This part carries a flooded motor in the middle of a drone's vertical duct and guides the water past its propeller. Heights are along the motor's axis, from a datum 20 mm below the tops of the duct's screw posts.

- Posts: three, at radius 36.4, at 60, 180 and 300 degrees from the motor's lead, cored for 2.2 mm screws.
- Propeller: 61.5 mm across, blades round height 25.
- Stator: bore 9 mm, 12 mm long, foot at 11. The magnets turn round it with a 0.25 mm gap.
- Two bushes, 5.5 mm outside; their flanges seat at 26 and -2.5.
- A 4 mm lead leaves the stator at radius 10.5, height 2.2, and must reach the duct's wall clear of the rotor.
- A 31 mm cone closes the hub at -10, on two screws 22.4 mm apart.
- Room: 66.8 mm across in the duct's floor at -8; 67.2 mm inside a guard from 29 up to its underside at 39.
- About 12 N of thrust, 0.095 N m; sea water.
- 12,000 a year.

Two gaps decide how this is made. Separate duct, struts and bearing tube would add up their errors at the blade tips, so all are one PC-ABS moulding. The 0.25 mm magnet gap hangs on the tube alone, on how true its outside runs to its bore, and moulding doesn't hold that: the tube gets stock on its outside and in its bore, then the stator's seat is milled to 8.94 mm and the bush bore reamed to 5.5 mm.

The duct's bore is 62.8 mm at its waist and opens slightly both ways for draft, which leaves about 0.85 mm at the blade tips. Its wall is 1.5 to 1.8 mm. Three struts, about 2.6 mm thick, carry the hub, and three 2 mm ears sit on the posts.

The lead climbs at 20 degrees in a trough on one strut. A solid eye near the hub, drilled to 4.2 mm, keeps it off the spinning magnets. Four 3 mm holes in the motor's base let water into the hub and to the lower bush.

The part in FreeCAD (millimetres):

```python
"""Vertical liner."""

import math
import FreeCAD as App
import Part
from FreeCAD import Vector

SIDES = (1, -1)  # the two signs, for mirrored places
DRAFT = math.tan(math.radians(1))
LEAST_DRAFT = math.tan(math.radians(0.6))
SEAM_Z = 90
SMALL_TAPPER = (2.2, 1.95, 2.5)
PILOT_DEPTH = 8.5
BASE_Z = 70
HUB_R, BASE_FLOOR, SKIRT_WALL, STRUT_T = 15.5, 2.5, 2, 2.6
VERTICAL = dict(bore=31.4, outside=33.4, foot=-11, top=38.5, belt=SEAM_Z - BASE_Z, skirt=10, stack=12)
EAR_R, EAR_T, EAR_ANGLES = 36.4, 2, (60, 180, 300)
LEAD_HOLE_D = 4.2
LEAD_ROOT = (10.5, 2.2)
LEAD_RISE = 20
LEAD_SLOPE = math.tan(math.radians(LEAD_RISE))
TROUGH_W, TROUGH_WALL, EYE = 7, 1.3, (14.5, 17.5)  # the lead lies in a trough on one strut, and an eye holds it beside the rotor
TUBE_D, STATOR_SEAT_D, TUBE_SHOULDER_D, TUBE_TOP = 9, 8.94, 11, 26
BUSH_D = 5.5
STACK_TOP = 23
FLOOD_D = 3
HUB_VENTS = (5.6, 9.8)  # x and y of four holes in the motor's base, which flood the hub and the lower bush
CONE_SCREW_R = 11.2

ORIGIN = Vector(0, 0, 0)
Z_AXIS = Vector(0, 0, 1)


def outline(points):
    """A closed polygon as a face."""
    return Part.Face(Part.makePolygon([*points, points[0]]))


def corners(u, v):
    return [(u * a, v * b) for a in SIDES for b in SIDES]


def pin(d, start, end, draft=0.0):
    """A round post along Z, d across at start, that grows by draft toward end."""
    height = abs(end - start)
    base, direction = Vector(0, 0, start), Vector(0, 0, 1 if end > start else -1)
    if draft:
        return Part.makeCone(d / 2, d / 2 + height * draft, height, base, direction)
    return Part.makeCylinder(d / 2, height, base, direction)


def pilot(tapper, start, end):
    """The cored hole for a thread-forming screw, with its mouth at start."""
    return pin(tapper[1], start, end, -DRAFT * 0.75)


def turned(points):
    """A (radius, z) profile turned about Z."""
    return outline([Vector(r, 0, z) for r, z in points]).revolve(ORIGIN, Z_AXIS, 360)


def rib(length, thick, start, end, draft=-LEAST_DRAFT):
    """A blade along X, of that thickness at z = start."""
    near, far = thick / 2, thick / 2 + abs(end - start) * draft
    points = [(near, start), (far, end), (-far, end), (-near, start)]
    return outline([Vector(-length / 2, y, z) for y, z in points]).extrude(Vector(length, 0, 0))


def lead_z(radius):
    return LEAD_ROOT[1] + (radius - LEAD_ROOT[0]) * LEAD_SLOPE


def along_lead(radius):
    """A place on the motor's lead; its z points outward along the lead."""
    return App.Placement(Vector(radius, 0, lead_z(radius)), App.Rotation(Vector(0, 1, 0), 90 - LEAD_RISE))


def below_lead(radius, drop):
    """All that lies more than drop below the lead."""
    block = Part.makeBox(100, 100, 100, Vector(drop, -50, -50))
    return block.transformed(along_lead(radius).toMatrix())


def strut_z(radius):
    """The struts' edges toward the propeller rise with the lead."""
    return (radius - HUB_R) * LEAD_SLOPE


def under_struts(radius, lift=0.0):
    return turned([(0, -100), (radius, -100), (radius, strut_z(radius) + lift), (HUB_R, lift), (0, lift)])


def trough(bore):
    """The lead's trough along +X; its eye is left solid, to be drilled."""
    height = 20
    lean = height * LEAST_DRAFT
    start, end, half = EYE[0], bore + 0.8, TROUGH_W / 2
    # the wedge narrows along Y, and is then stood up along Z
    body = Part.makeWedge(start, -0.5, -half, -half + lean, start + lean,
                          end, height - 0.5, half, half - lean, end - lean)
    body = body.rotated(ORIGIN, Vector(1, 0, 0), 90)

    wires = []
    for z, grow in ((0, 0), (height, lean)):
        x1, x2, y = EYE[1] - grow, bore - 0.5 + grow, (LEAD_HOLE_D + 0.1) / 2 + grow
        wires.append(Part.makePolygon([Vector(x1, -y, z), Vector(x2, -y, z), Vector(x2, y, z), Vector(x1, y, z), Vector(x1, -y, z)]))
    slot = Part.makeLoft(wires, True, True)
    body = body.cut(slot.cut(below_lead(bore, LEAD_HOLE_D / 2 + 0.1)))
    body = body.common(below_lead(bore, -LEAD_HOLE_D / 2 - TROUGH_WALL))
    return body.cut(under_struts(2 * bore, -0.4))


def ear(angle, belt):
    length, width = 6.3, 7
    plate = Part.makeBox(length, width, EAR_T, Vector(EAR_R - 0.95 - length / 2, -width / 2, belt))
    plate = plate.makeFillet(1.5, [e for e in plate.Edges if e.BoundBox.ZLength > EAR_T / 2])
    hole = Part.makeCylinder(SMALL_TAPPER[2] / 2, EAR_T + 2, Vector(EAR_R, 0, belt - 1))
    return plate.cut(hole).rotated(ORIGIN, Z_AXIS, angle)


def liner_moulding(size):
    """Duct, three struts, motor base and bearing tube in one; the tube has stock on its seat and in its bore."""
    bore, outside, foot, top, belt, skirt = (size[k] for k in ("bore", "outside", "foot", "top", "belt", "skirt"))
    lean, seat = LEAST_DRAFT, STACK_TOP - size["stack"]
    waist = strut_z(bore) - 0.3
    duct = turned([(bore, waist), (bore + (top - waist) * lean, top), (outside - (top - belt) * lean, top), (outside, belt), (outside - (belt - foot) * lean, foot), (bore + (waist - foot) * lean, foot)])
    hub = turned([(0, -BASE_FLOOR), (HUB_R - SKIRT_WALL, -BASE_FLOOR), (HUB_R - SKIRT_WALL + skirt * lean, -skirt), (HUB_R, -skirt), (HUB_R + skirt * lean, 0), (TUBE_SHOULDER_D / 2 + 0.15, 0),
                  (TUBE_SHOULDER_D / 2, seat), (TUBE_D / 2 + 0.5, seat), (TUBE_D / 2 + 0.15, TUBE_TOP), (0, TUBE_TOP)])

    strut = rib(bore - HUB_R + 1.8, STRUT_T + 0.3, waist + 1, 1 - skirt, -DRAFT)
    strut = strut.translated(Vector((HUB_R + bore) / 2, 0, 0)).common(under_struts(2 * bore))
    struts = [strut.rotated(ORIGIN, Z_AXIS, angle) for angle in (0, 120, 240)]
    liner = duct.multiFuse([hub, *struts]).removeSplitter()
    liner = liner.fuse(trough(bore)).removeSplitter()

    boss = pin(4.8, -skirt, -1, LEAST_DRAFT).fuse(rib(3.2, 4.6, -skirt, -1, LEAST_DRAFT).translated(Vector(1.6, 0, 0)))
    core = pilot(SMALL_TAPPER, -skirt, min(PILOT_DEPTH - skirt, -BASE_FLOOR))
    out = Vector(CONE_SCREW_R, 0, 0)
    for angle in (90, 270):
        liner = liner.fuse(boss.translated(out).rotated(ORIGIN, Z_AXIS, angle)).removeSplitter()
        liner = liner.cut(core.translated(out).rotated(ORIGIN, Z_AXIS, angle))

    for end in (-5, TUBE_TOP + 1):
        liner = liner.cut(pin(BUSH_D - 1, TUBE_TOP / 2, end, DRAFT))
    for x, y in corners(*HUB_VENTS):
        liner = liner.cut(pin(FLOOD_D, 0.5, -BASE_FLOOR - 0.5).translated(Vector(x, y, 0)))
    return liner.multiFuse([ear(angle, belt) for angle in EAR_ANGLES]).removeSplitter()


size = VERTICAL

drilled = liner_moulding(size)
seat = STACK_TOP - size["stack"]
drilled = drilled.cut(pin(TUBE_SHOULDER_D + 2, seat, TUBE_TOP).cut(pin(STATOR_SEAT_D, seat, TUBE_TOP)))
drilled = drilled.cut(pin(BUSH_D, -5, TUBE_TOP + 1))
drilled = drilled.cut(pin(LEAD_HOLE_D, -1.5, size["outside"]).transformed(along_lead(EYE[0]).toMatrix()))

result = drilled.removeSplitter()
Part.show(result)
```
